- Closes the right flank of a robotic mower between bumper and drive wheel, against shoes from outside and stones from inside.
- Datum: middle of the machine on the lawn; x to its left, y to the rear, z up, in mm.
- Hangs from two posts that end at z 114, at (-196, -40) and (-196, 25), each with a pilot hole for a 4.2 screw.
- A driver must reach a screw with an 8 mm head from below, at (-196, 48).
- Must cover y -40 to 65, down to z 45, and stay 30 above the lawn.
- Neighbours: the blade deck's skirt rises and falls at x -165; the bumper's inside comes to x -213 at z 114 and may move 3 aside; the wheel, radius 112 about y 190, z 112, starts at x -172.
- Blade tips run at 27 m/s and may throw a 5 g stone.
- Outdoors, wet grass, hosing.
- 40,000 a year.

A 5 g stone at 27 m/s brings 1.8 J, and it pushes the guard outward. I choose glass-filled nylon, injection moulded: it is stiff in a thin wall and doesn't rust.

The guard is an angle: a 3 mm flange under the posts and a wall hanging from it to z 36. The wall is 2.2 mm thick at its lower edge and grows to nearly 4 mm at the flange. That is its draft, and it puts material where the bending is greatest. Four ribs stand on the outer side, where a stone's push presses them against the flange instead of peeling them off.

The lower front corner is bevelled, so that it rides over tufts. The flange ends at y 74, 4 mm ahead of the tyre. A 9 mm hole lets the driver through to the screw above. Everything draws along z, so the mould needs no slide.

The model, in CadQuery:

```python
"""Side guard."""

import math
import cadquery as cq

SIDES = (1, -1)
WALL = 3
SCREWS = {2.9: (3.3, 2.1, 6.5), 3.5: (4, 2.55, 7.5), 4.2: (4.7, 3.05, 9)}  # thread-forming screw: clearance, pilot at its end, boss
SHELL_SCREWS = [(s * x, y) for x, y in ((186, -198), (194, -70), (196, 48)) for s in SIDES]
POST_Z = 114
GUARD_POSTS = [(-196, -40), (-196, 25)]
GUARD_X = -185
ACCESS_D = 9


def drafted(x0, y0, x1, y1, root, tip, draft=0.6):
    """A rectangular block along z: the given outline at its tip, wider toward its root."""
    height = abs(tip - root)
    grow = height * math.tan(math.radians(draft))
    plane = cq.Plane(
        origin=((x0 + x1) / 2, (y0 + y1) / 2, root), xDir=(1, 0, 0), normal=(0, 0, tip - root)
    )
    return (
        cq.Workplane(plane)
        .rect(x1 - x0 + 2 * grow, y1 - y0 + 2 * grow)
        .extrude(height, taper=draft)
    )


def rib(y, root, tip, t=1.8):
    """A rib from the guard outward, t thick at its tip."""
    return drafted(GUARD_X - 14, y - t / 2, GUARD_X, y + t / 2, root, tip)


guard = drafted(GUARD_X - 1.1, -47, GUARD_X + 1.1, 72, POST_Z - 1, 36)
corner = (
    cq.Workplane("YZ", origin=(GUARD_X - 3, 0, 0))
    .polyline([(-50, 47), (-26, 35), (-50, 35)])
    .close()
    .extrude(6)
)
plate = (
    cq.Workplane("XY", origin=(GUARD_X - 7.75, 12, POST_Z - WALL))
    .rect(20.5, 124)
    .extrude(WALL)
    .edges("|Z")
    .fillet(1)
)

part = guard.cut(corner).union(plate)
for y in (-24, -8, 8, 60):
    part = part.union(rib(y, POST_Z - WALL, 70, 1.6))

# Rounds the inside corners: under the plate, and between the ribs and the guard
under_plate = cq.selectors.BoxSelector(
    (GUARD_X - 16, -48.5, POST_Z - WALL - 0.1), (GUARD_X + 2.2, 73.5, POST_Z - WALL + 0.1)
)
beside_ribs = cq.selectors.BoxSelector((GUARD_X - 3, -26, 80), (GUARD_X - 1, 62, 100))
part = part.edges(under_plate + beside_ribs).fillet(0.5)

screw_holes = (
    cq.Workplane("XY", origin=(0, 0, POST_Z - WALL))
    .pushPoints(GUARD_POSTS)
    .circle(SCREWS[4.2][0] / 2)
    .extrude(WALL)
)
access_hole = (
    cq.Workplane("XY", origin=(0, 0, POST_Z - WALL))
    .pushPoints([SHELL_SCREWS[-1]])
    .circle(ACCESS_D / 2)
    .extrude(WALL)
)

result = part.cut(screw_holes).cut(access_hole)
```
